In a mini servo's gear train, this double gear turns freely on a fixed 1.4 mm steel pin and takes 0.16 N m to give the output wheel 0.37 N m. With z 0 at its wheel's underside, it is driven 29:8 by a pinion of 8 teeth, module 0.4, shift 0.5, at 7.5 mm centres (z −0.3 to 2.9), and drives at 22:9 a wheel of 22 teeth, module 0.55, no shift, at 8.55 mm on the other side (z 2.9 to 7.3); both mates are glass-filled nylon. It stands on another gear's end face at z −0.15, whose teeth have a root radius of 1.24 mm, and a fixed boss lies above at z 7.45; it runs greased, and 50,000 are made a year.

Both mates are nylon, so I mould this gear in PBT-GF30; unlike plastics wear less on each other, and the glass is needed for the load. The small pinion gives 61 N to the output wheel, and I estimate about 100 MPa at its roots at stall, still to be tested.

The wheel has 29 teeth and a 2.6 mm face. The pinion has 9 teeth of module 0.55 and runs up to z 7.3, which covers the mating face and leaves 0.15 mm end play under the boss. All roots are fully rounded.

A plain collar, 2.4 mm across and 0.15 high, stands on the gear below. It stays inside that gear's tooth roots, so it rubs on a full ring and not on tooth ends. The bore is 1.44 mm, with a lead-in at the bottom to find the pin. Three shallow dimples keep gate scars below the wheel's face.

CAD program (CadQuery, mm):

```python
"""Third gear."""

import math
import cadquery as cq

WALL = 0.85
PRESSURE_ANGLE, BACKLASH = 20, 0.06  # the teeth are thinned for it; the centres are not spread
# module, count, shift, tip, root; tip and root are radii
THIRD_WHEEL = (0.4, 29, -0.25, 6.13, 5.26)
THIRD_PINION = (0.55, 9, 0.05, 3.12, 1.94)
FIRST_FACE, SECOND_FACE, THIRD_FACE, OUTPUT_FACE = 0.8, 1.7, 2.6, 4.4
GAP = 0.2  # between mouldings that pass each other
WHEEL_GAP = 0.3
LONG_PIN_D = 1.4
THRUST_D = 2.4
BORE_PLAY = 0.04
FIT = 0.1
GATE_R, GATE_DIMPLE_D, GATE_DIMPLE_H = 4.3, 1.2, 0.15  # the three gates of each gear on a pin lie sunk in its underside
Z_DECK_UNDER = 14
Z_DECK = Z_DECK_UNDER + WALL
Z_FIRST = Z_DECK + GAP
Z_SECOND = Z_FIRST + FIRST_FACE + WHEEL_GAP
Z_THIRD = Z_SECOND + SECOND_FACE + WHEEL_GAP
Z_OUTPUT = Z_THIRD + THIRD_FACE + WHEEL_GAP
Z_GEAR_TOP = Z_OUTPUT + OUTPUT_FACE
COLLAR_H = 0.15  # the third gear stands on the first by a plain collar, inside the pinion's roots


def level(z):
    return cq.Workplane("XY", origin=(0, 0, z))


def polar(radius, angle):
    return radius * math.cos(angle), radius * math.sin(angle)


def teeth(plan, gear, tooth_at=0, gap_at=None):
    """Involute teeth with fully rounded roots: a tooth points along tooth_at, or a gap along gap_at."""
    module, count, shift, tip, root = gear
    alpha, step = math.radians(PRESSURE_ANGLE), 2 * math.pi / count
    base = module * count / 2 * math.cos(alpha)

    def roll(radius):
        return math.sqrt(max(radius ** 2 - base ** 2, 0))

    def half(radius):  # half a tooth, as an angle; under the base circle the flank is radial
        at_base = (math.pi / 2 + 2 * shift * math.tan(alpha) - BACKLASH / 2 / module) / count + math.tan(alpha) - alpha
        return at_base - roll(radius) / base + math.atan(roll(radius) / base)

    centre, gap = root, step / 2 - half(base)
    for _ in range(30):  # the root's round touches the root circle and both flanks
        radial = centre * math.cos(gap) < base
        round_r = centre * math.sin(gap) if radial else base * (step / 2 - half(centre))
        centre = root + round_r
    foot = centre * math.cos(gap) if radial else math.hypot(base, roll(centre) - round_r)
    flank = [math.hypot(base, roll(foot) + (roll(tip) - roll(foot)) * (k / 6) ** 0.7) for k in range(7)]
    first = math.radians(tooth_at) if gap_at is None else math.radians(gap_at) + step / 2
    plan = plan.moveTo(*polar(foot, first - half(foot)))
    for at in (first + k * step for k in range(count)):
        if radial:
            plan = plan.lineTo(*polar(base, at - half(base)))
        plan = (
            plan.spline([polar(r, at - half(r)) for r in flank[1:]], includeCurrent=True)
            .lineTo(*polar(tip, at + half(tip)))
            .spline([polar(r, at + half(r)) for r in flank[-2::-1]], includeCurrent=True)
        )
        if radial:
            plan = plan.lineTo(*polar(foot, at + half(foot)))
        plan = plan.threePointArc(polar(root, at + step / 2), polar(foot, at + step - half(foot)))
    return plan.close()


def bore(pin_d, z_low, z_high):
    """A gear's running bore, with a lead-in at the end that finds the pin."""
    r = (pin_d + BORE_PLAY) / 2
    return (
        cq.Workplane("XZ")
        .polyline([(0, z_low), (r + FIT, z_low), (r, z_low + FIT), (r, z_high), (0, z_high)])
        .close()
        .revolve(360, (0, 0, 0), (0, 1, 0))
    )


def gate_dimples():
    """Sinks for the gates' scars, in a gear's underside."""
    return level(0).polarArray(GATE_R, 0, 360, 3).circle(GATE_DIMPLE_D / 2).extrude(GATE_DIMPLE_H)


height = Z_GEAR_TOP - Z_THIRD
wheel = teeth(level(0), THIRD_WHEEL, gap_at=0).extrude(THIRD_FACE)
pinion = teeth(level(THIRD_FACE), THIRD_PINION, 180).extrude(height - THIRD_FACE)
collar = level(0).circle(THRUST_D / 2).extrude(-COLLAR_H)

result = (
    wheel.union(pinion)
    .union(collar)
    .cut(bore(LONG_PIN_D, -COLLAR_H, height))
    .cut(gate_dimples())
)
```
